We want the front wall of a robot's weatherproof housing, corners included. Heights are from the housing's foot, x is as seen from outside.

It continues a rear shell 780 mm wide and 592 mm high, whose side walls end 70 mm behind the front face. Rings inside foot and head ask for 40 mm outside radius at the corners. The joint must be tight and invisible.

It carries:
- four M18 sensors at x ±110 and ±310, height 66
- a filter fan at (-215, 196) and an air outlet at (215, 426), each with a 124 mm square collar and M4 screws on a 164 mm square
- a depth camera at (0, 196), its back 128 × 22 mm, M4 screws at ±77 and ±20
- a 22 mm stop button at height 476 and an M12 camera at 546, both in the middle
- an M18 lamp on each corner, height 518, facing out at 45 degrees

Rain and sun, little weight, 60 a year.

Little weight and a tight weld point to aluminium sheet. In 2 mm 5052 the wall weighs under 3 kg; in steel it would be about 8 kg. At 60 a year a mould or press tool isn't worth its cost, so the blank is laser cut and both corners are rolled to 40 mm outside radius.

The wall is a shallow U. Its legs run 30 mm straight behind the corners before they meet the rear shell. The seam then lies on flat sheet, where it can be welded tight and ground flush, and not in a curve.

Fan and outlet get 126 mm square windows and the depth camera one of 130 × 24 mm, so each back slips in with 1 mm of play all round. Stems have 0.5 mm of play. All these openings are cut in the flat.

The lamp holes are the exception. They sit in the middle of the rolled corners, where a hole cut beforehand would stretch, so they are drilled after rolling.

The model, in build123d:

```python
"""Front body."""

import math
from build123d import *

DECK_L = 1200
DECK_Z = 360
FRONT_SONAR_X, FRONT_SONAR_Z = (-310, -110, 110, 310), 430
STEM_HOLE = 18.5
SMALL_HOLE = 12.5
BUTTON_STEM = 22
BODY_W = 780
BODY_Y = 12
BODY_H = 592
BODY_T = 2
BODY_R = 40
FRONT_LEG = 70
SEAL_SET = 4
BODY_Z = DECK_Z + SEAL_SET
PANELS = {  # x as seen from outside, z, width, height and thickness on the wall; the window behind it
    "Display": (0, 825, 255, 125, 8, (220, 90)),
    "Charging socket": (261, 846, 152, 76, 8, (118, 44)),
    "Charging pad": (0, 535, 175, 175, 22, (24, 24)),
    "Depth camera": (0, 560, 170, 56, 20, (130, 24)),  # on the front wall
    "Filter fan": (-215, 560, 180, 180, 22, (126, 126)),
    "Air outlet": (215, 790, 180, 180, 22, (126, 126)),
    "Isolator": (400, 720, 84, 84, 8, (56, 56)),  # y and z on the right wall
}
FRONT_PANELS = list(PANELS)[3:6]
FRONT_BUTTON_Z = 840
CAMERA_Z = 910
LAMP_Z = 882
CLEAR = {3: 3.4, 4: 4.5, 5: 5.5, 6: 6.6, 8: 9, 10: 11}
UP = (0, 0, 1)
AHEAD = (0, 1, 0)
SIDES = (-1, 1)
CUT = Mode.SUBTRACT


def at(x=0, y=0, z=0, way=UP, spin=0):
    """A place whose z axis points that way; where that is level, its y axis points up."""
    x_dir = (1, 0, 0) if way[2] else (-way[1], way[0], 0)
    return Plane((x, y, z), x_dir=x_dir, z_dir=way).location * Rot(0, 0, spin)


def polar(r, angle, centre=(0, 0)):
    return centre[0] + r * math.cos(math.radians(angle)), centre[1] + r * math.sin(math.radians(angle))


def corners_of(width, height, inset):
    return [(i * (width / 2 - inset), k * (height / 2 - inset)) for i in SIDES for k in SIDES]


def outline(points, radius=0):
    """A polygon, its corners rounded if a radius is given."""
    area = sum(a[0] * b[1] - a[1] * b[0] for a, b in zip(points, [*points[1:], points[0]]))
    with BuildSketch(mode=Mode.PRIVATE) as sketch:
        Polygon(*(points if area > 0 else points[::-1]), align=None)
        if radius:
            fillet(sketch.vertices(), radius)
    return sketch.sketch


def strip(line, t, r):
    """The section of a bent sheet: t thick to the left of the line, with inside radius r."""
    line = [Vector(p) for p in line]
    ways = [(b - a).normalized() for a, b in zip(line, line[1:])]
    lefts = [Vector(-w.Y, w.X) for w in (ways[0], *ways, ways[-1])]
    other = [p + (m + n) * (t / (1 + m.dot(n))) for p, m, n in zip(line, lefts, lefts[1:])]
    with BuildSketch(mode=Mode.PRIVATE) as sketch:
        Polygon(*line, *other[::-1], align=None)
        for k in range(1, len(line) - 1):
            inner, outer = (other[k], line[k]) if ways[k - 1].cross(ways[k]).Z > 0 else (line[k], other[k])
            fillet(sketch.vertices().sort_by_distance(inner)[0], r)
            fillet(sketch.vertices().sort_by_distance(outer)[0], r + t)
    return sketch.sketch


def barrel(d, length, *places, mode=Mode.ADD):
    with Locations(*(places or [Location()])):
        Cylinder(d / 2, length, align=(Align.CENTER, Align.CENTER, Align.MIN), mode=mode)


def panel_screws(name):
    return corners_of(*PANELS[name][2:4], 8)


def lamp_place(s, end=1):
    """On the middle of a rounded corner, pointing out; end is 1 at the rear and -1 at the front."""
    x, y = polar(BODY_R, -45, (BODY_W / 2 - BODY_R, BODY_Y + BODY_R))
    return at(s * x, y if end > 0 else DECK_L - y, LAMP_Z, (s, -end, 0))


def body_half(leg, panels):
    """A U with rounded corners whose end wall lies on y = 0."""
    x, t = BODY_W / 2, BODY_T
    extrude(strip([(-x, leg), (-x, 0), (x, 0), (x, leg)], t, BODY_R - t), BODY_H, UP)
    barrel(STEM_HOLE, 10, *[Pos(0, -BODY_Y, -BODY_Z) * lamp_place(s) * Pos(0, 0, -8) for s in SIDES], mode=CUT)
    barrel(SMALL_HOLE, t, at(0, 0, CAMERA_Z - BODY_Z, AHEAD), mode=CUT)
    for name in panels:
        px, pz, _, _, _, (width, height) = PANELS[name]
        extrude(Plane.XZ * Pos(px, pz - BODY_Z) * outline([(-width / 2, -height / 2), (width / 2, -height / 2), (width / 2, height / 2), (-width / 2, height / 2)], 3), t, AHEAD, mode=CUT)
        barrel(CLEAR[4], t, *[at(px + dx, 0, pz + dz - BODY_Z, AHEAD) for dx, dz in panel_screws(name)], mode=CUT)


with BuildPart() as body:
    body_half(FRONT_LEG, FRONT_PANELS)
    barrel(STEM_HOLE, BODY_T, *[at(x, 0, FRONT_SONAR_Z - BODY_Z, AHEAD) for x in FRONT_SONAR_X], mode=CUT)
    barrel(BUTTON_STEM + 0.5, BODY_T, at(0, 0, FRONT_BUTTON_Z - BODY_Z, AHEAD), mode=CUT)

result = body.part
```
